- Carries a trolley's through axle under its two side frames and sets how far apart the wheels run.
- Datum: the trolley's centre plane, x = 0.
- Side frames: 25 mm tubes at x = ±250, which rest on it from above.
- Axle: a 12.7 mm round bar right through it, fixed against sliding and turning.
- Wheels: each hub's inner washer (13 mm bore, 28 mm outside) runs against this part's end face at x = ±277. These faces must stay clean and square.
- Load: 1,500 N upwards at each wheel's middle, x = ±302, while a drum is tipped. The user's foot also rests on it.
- 3,000 a year.

If the bar alone carried the wheel from the side frame, 1,500 N × 52 mm = 78 N m would stress it to 388 MPa. A tube round it shares that moment, and its ends serve as the wheels' shoulders, so the bar needs no turned steps.

Stock S355 tube, 18 x 2.5, has a 13 mm bore and slips over the bar with 0.3 mm to spare. Together they see about 140 MPa at the side frame, against 355.

It is sawn square to 554 mm, which puts its ends at x = ±277. An 8 mm hole through one wall, at mid-length, takes a plug weld onto the bar. Welding there keeps heat and spatter away from the end faces.

CAD program (CadQuery, mm):

```python
"""Axle tube, drawn along z from its end at the trolley's x = -277; +x here points down on the trolley."""

import cadquery as cq

AXLE_TUBE_D, SHOULDER_X = 18, 277
AXLE_TUBE_WALL, PLUG_WELD_D = 2.5, 8  # the bar is plug-welded from below, in the middle

tube = (
    cq.Workplane("XY")
    .circle(AXLE_TUBE_D / 2)
    .circle(AXLE_TUBE_D / 2 - AXLE_TUBE_WALL)
    .extrude(2 * SHOULDER_X)
)
plug_weld = (
    cq.Workplane("YZ", origin=(0, 0, SHOULDER_X))
    .circle(PLUG_WELD_D / 2)
    .extrude(AXLE_TUBE_D)
)

result = tube.cut(plug_weld)
```
